Close the underside of a robot's cast base. Cables hang loose inside, close above the opening, and must neither drop out nor be reached from below.

The base's machined lower face is the datum. Its opening is 314 mm across, centred on the robot's axis. Six M5 threads, 12 mm deep, stand round it on a 360 mm pitch circle. The base rests on pads 47 mm high, the nearest of which begins 213 mm from the axis; below is the platform's deck.

The load is only the cables' own weight. The hall is damp with coolant mist, and water that condenses inside the base must be able to leave. We build 1,000 robots a year, with one of these in each.

Nothing here needs strength beyond carrying some cable, so a flat disc of 2 mm DC01 sheet is enough. It is laser-cut and painted against the damp.

At 380 mm across, the disc laps the 314 mm opening by 33 mm all round. It ends 23 mm short of the nearest pad. Six 5.5 mm holes match the M5 threads and keep 10 mm from their centres to the rim.

A 3 mm hole in the middle lets condensed water out and is far too small for a cable or a finger. With no bends and no pressed features, the part is finished after cutting and coating.

CAD program (CadQuery, mm):

```python
"""Base floor. The small hole in its middle lets condensed water out.
z = 0 lies against the base's lower face, and z points down."""

import cadquery as cq

M5_CLEAR = 5.5
BASE_FLOOR_D, BASE_FLOOR_T = 380, 2

result = (
    cq.Workplane("XY")
    .circle(BASE_FLOOR_D / 2)
    .circle(3 / 2)
    .extrude(BASE_FLOOR_T)
    .faces(">Z")
    .workplane(origin=(0, 0, BASE_FLOOR_T))
    .polarArray(360 / 2, 0, 360, 6)
    .hole(M5_CLEAR)
)
```
